- Holds 50 L of crop spray in a drone's frame. Datum: the tank's centre in plan; heights z above the ground.
- Rails: inner faces x ±145, tops at z 675, 35 mm wide; they carry the 490 N of liquid, and three times that in a 3 g landing. Cross members at y ±168, z 605 to 675.
- Above them: cover in front at y 171, battery behind at y −195. At the rear corners, forks for the folded arms: from x ±180 outwards, y −184 to −166, z 678 upwards, on feet that reach forward to y −151 and, with their gussets and screws, stand up to 20 mm high. The body's corners must clear them.
- Fixings to the rails: M5 at y −70 and 65, z 640.
- Underneath: central outlet, 32 mm; pump plate, M5 at ±34, ±24. The pumps hang 78 mm below the floor and must clear the ground by 180 mm.
- Front: flow meter, M5 at x ±41, z 440.
- Lid: seals along 264 × 170 mm at z 881.5; hinge screws M4 at x ±62 and ±84, y −116, z 865; catch M5 at x ±12, y 94, z 856.
- No leaks; 400 a year.

HDPE resists the chemicals, and rotational moulding makes a closed 3 mm shell from a cheap mould, which suits 400 a year.

The frame's opening gives the shape. A belly of 284 × 330 mm hangs through it with 3 mm to spare on each side. Above the rails the body widens to 436 × 356 mm, and its underside rests on them, so the fixings only locate it. Together they hold about 55 L by estimate. The floor narrows to a sump at z 287, round the outlet, and leaves 209 mm under the pumps.

Screws through the wet wall would leak sooner or later. Loose pins in the mould therefore form ten blind pockets, 8.4 mm wide and 15 deep, for self-tapping inserts. Apart from the outlet, only the neck and the two hinge bosses, above the liquid, are drilled through.

Two 6 mm deep beads stiffen each side, and a channel runs up the rear face. The 248 × 154 mm filler is routed afterwards, which leaves a flat rim for the seal.

The part in build123d (millimetres):

```python
"""Tank."""

from collections import namedtuple
from functools import cache
from build123d import *

ARM_Z = 640
RAIL_H = 70
RAIL_CORNER = 2
FRAME_TOP = ARM_Z + RAIL_H / 2
TANK_Y, TANK_WALL, TANK_ROUND = 15, 3, 9
BELLY, BELLY_ROWS = (142, 165, 32, 32), ((307, 25), (332, 0), (750, 0))  # half width, half length, corner cuts; heights and insets
SUMP, SUMP_Z = (110, 100, 26, 26), 287
SUMP_ROWS = ((SUMP_Z, 54), (313, 0))
CHANNEL, CHANNEL_TOP = (72, 10), 630  # width of its floor and depth, in the rear face
BEAD, BEAD_Z = (14, 6), (410, 530)  # they stiffen the sides
CHEST, CHEST_Y, CHEST_ROWS = (218, 178, 102, 52), 6, ((FRAME_TOP, 31), (716, 0), (797, 0), (843, 28))
NECK, NECK_TOP, FILLER = (282, 188, 24), 881.5, (248, 154, 12)
LID = (294, 200, 29)
LID_HINGE_X = 73
LID_REACH = 7
NECK_SCREW_Z = 856
NECK_SCREW_X = 12
HINGE_BOSS = (52, 35)
HINGE_BOSS_Z = 865
HINGE_SCREW = (11, -9)
LID_AXIS = TANK_Y - LID[1] / 2 - LID_REACH
NUT_D = 8
OUTLET_D = 32
POCKET_D, POCKET_L = 8.4, 15  # blind, so that no fixing hole passes the wall below the liquid
TANK_SCREWS = (-55, 80)
METER_AT = 440
METER_SCREW = 41
PLATE_SCREWS = (34, 24)
PITCH = {2.5: 0.45, 3: 0.5, 4: 0.7, 5: 0.8, 6: 1, 8: 1.25, 20: 1}
X, Y, Z = Vector(1, 0, 0), Vector(0, 1, 0), Vector(0, 0, 1)
BOTH = (1, -1)
UP = (Align.CENTER, Align.CENTER, Align.MIN)
Drilled = namedtuple("Drilled", "at along d depth thread blind sink ream", defaults=(False, False, 0, False))


def point(place, *xyz):
    return (place * Pos(*xyz)).position


def way(place, direction):
    return point(place, *direction) - place.position


def facing(at, direction):
    return Plane(origin=at, z_dir=direction).location


def plain(at, along, d, depth, **more):
    return Drilled(Vector(at), Vector(along).normalized(), d, depth, **more)


def drill(holes):
    """Cuts holes in the part in hand. A blind thread has three pitches of core hole below it."""
    cutters = []
    for h in holes:
        plane = Plane(origin=h.at, z_dir=h.along)
        cutters.append(Solid.make_cylinder(h.d / 2, h.depth, plane))
        if h.blind:
            cutters.append(Solid.make_cylinder(round(h.d - PITCH[h.d], 1) / 2, h.depth + 3 * PITCH[h.d], plane))
        if h.sink:
            cutters.append(Solid.make_cone(h.sink / 2, 0, h.sink / 2, plane))
    add(cutters, mode=Mode.SUBTRACT)


def rod(at, along, d, length, d_end=None, mode=Mode.ADD):
    with Locations(facing(at, along)):
        if d_end is None:
            Cylinder(d / 2, length, align=UP, mode=mode)
        else:
            Cone(d / 2, d_end / 2, length, align=UP, mode=mode)


def rounded(w, h, r, z=0, at=(0, 0), plane=Plane.XY):
    with BuildSketch(plane.offset(z)) as sketch:
        with Locations(at):
            RectangleRounded(w, h, r)
    return sketch.sketch


CORNERS = ((1, 1), (-1, 1), (-1, -1), (1, -1))


def faceted(planes, inset, radius):
    """The solid behind a set of planes (point, outward normal), its edges rounded."""
    with BuildPart() as solid:
        Box(3000, 3000, 3000)
        for at, normal in planes:
            split(bisect_by=Plane(origin=at, z_dir=normal).offset(-inset), keep=Keep.BOTTOM)
        if radius:
            fillet(solid.edges(), radius)
    return solid.part


def stacked(plan, rows, y=0):
    """The planes of an eight-sided body that is set in by so much at each height."""
    w, l, cut_x, cut_y = plan
    sides = [((s * w, 0), (s, 0)) for s in BOTH] + [((0, s * l), (0, s)) for s in BOTH] + [((a * w, b * (l - cut_y)), (a * cut_y, b * cut_x)) for a, b in CORNERS]
    planes = [((0, 0, rows[0][0]), -Z), ((0, 0, rows[-1][0]), Z)]
    for (z0, in0), (z1, in1) in zip(rows, rows[1:]):
        for at, out in sides:
            out = Vector(out).normalized()
            planes.append((Vector(at[0], at[1] + y, z0) - out * in0, out + Z * ((in1 - in0) / (z1 - z0))))
    return planes


@cache
def tank_body():
    with BuildPart() as body:
        add(faceted(stacked(BELLY, BELLY_ROWS), 0, TANK_ROUND))
        for floor, length, depth, plane in [(CHANNEL[0], 2 * (CHANNEL_TOP - SUMP_Z), CHANNEL[1], Plane(origin=(0, -BELLY[1], SUMP_Z), x_dir=X, z_dir=-Y)),
                                            *((BEAD[0], 3 * BELLY[1], BEAD[1], Plane(origin=(s * BELLY[0], 0, z), x_dir=Z, z_dir=s * X)) for s in BOTH for z in BEAD_Z)]:
            with BuildPart(mode=Mode.PRIVATE) as trough:
                extrude(rounded(floor, length, floor / 3, -depth, plane=plane), depth + 2, taper=-45)
                fillet(trough.faces().sort_by(Axis(plane.origin, plane.z_dir))[0].edges(), 4)
            add(trough.part, mode=Mode.SUBTRACT)
            fillet(body.edges(Select.NEW), 6)
        add(faceted(stacked(SUMP, (*SUMP_ROWS, (350, 0))), 0, TANK_ROUND))
        add(faceted(stacked(CHEST, CHEST_ROWS, CHEST_Y - TANK_Y), 0, TANK_ROUND))
        fillet([body.edges().sort_by_distance((s * BELLY[0], 0, FRAME_TOP))[0] for s in BOTH], 2 * RAIL_CORNER)
        with BuildPart() as neck:
            extrude(rounded(*NECK, 820), NECK_TOP - 820)
            fillet(neck.edges().group_by(Axis.Z)[-1], 5.5)
            with BuildPart() as bosses:
                for s in BOTH:
                    extrude(rounded(HINGE_BOSS[0], 2 * HINGE_BOSS[1], TANK_ROUND, 820, (s * LID_HINGE_X, -NECK[1] / 2)), HINGE_BOSS_Z - 820)
                fillet(bosses.edges().group_by(Axis.Z)[-1], 6)
            rear = neck.faces().sort_by_distance((0, -NECK[1] / 2, HINGE_BOSS_Z))[0]
            fillet([edge for edge in rear.edges() if 821 < edge.center().Z < HINGE_BOSS_Z + 1 and abs(edge.center().X) < NECK[0] / 2 - NECK[2] - 1], 5)
        shoulder = body.faces().filter_by(Plane.XY).sort_by_distance((NECK[0] / 2 + 10, 0, CHEST_ROWS[-1][0]))[0]
        fillet(shoulder.inner_wires()[0].edges(), 4.5)
    return body.part


@cache
def tank_room():
    with BuildPart() as room:
        add(tank_body())
        offset(amount=-TANK_WALL, kind=Kind.ARC)
    return room.part


INSERT_SEATS = [facing((s * BELLY[0], y - TANK_Y, ARM_Z), s * X) for s in BOTH for y in TANK_SCREWS]
INSERT_SEATS += [facing((a * PLATE_SCREWS[0], b * PLATE_SCREWS[1], SUMP_Z), -Z) for a, b in CORNERS]
INSERT_SEATS += [facing((s * METER_SCREW, BELLY[1], METER_AT), Y) for s in BOTH]
NUT_SEATS = [facing((s * NECK_SCREW_X, NECK[1] / 2, NECK_SCREW_Z), Y) for s in BOTH]
BOSS_HOLES = [plain((a * LID_HINGE_X + b * HINGE_SCREW[0], LID_AXIS - TANK_Y + HINGE_SCREW[1], HINGE_BOSS_Z), -Z, 6, TANK_WALL + 1, sink=7) for a, b in CORNERS]
TANK_HOLES = [plain(seat.position, way(seat, -Z), NUT_D, TANK_WALL + 1) for seat in NUT_SEATS]
TANK_HOLES += [*BOSS_HOLES, plain((0, 0, SUMP_Z), Z, OUTLET_D, TANK_WALL + 1)]


def pockets(wall=0):
    """The inserts' pockets, or the plastic that melts over their pins and blends into the tank's wall."""
    with BuildPart() as plug:
        rod((0, 0, 0), -Z, POCKET_D + 2 * wall, POCKET_L + wall)
        fillet(plug.edges().group_by(Axis.Z)[0], 3 + wall)
        if wall:
            rod((0, 0, 1 - wall), -Z, POCKET_D + 2 * wall + 4, 3, POCKET_D + 2 * wall - 1)
    return [seat * plug.part for seat in INSERT_SEATS]


with BuildPart() as tank:
    add(tank_body())
    add(tank_room().cut(*pockets(TANK_WALL)), mode=Mode.SUBTRACT)
    add(pockets(), mode=Mode.SUBTRACT)
    extrude(rounded(*FILLER, NECK_TOP), -2 * TANK_WALL, mode=Mode.SUBTRACT)
    drill(TANK_HOLES)

result = tank.part
```
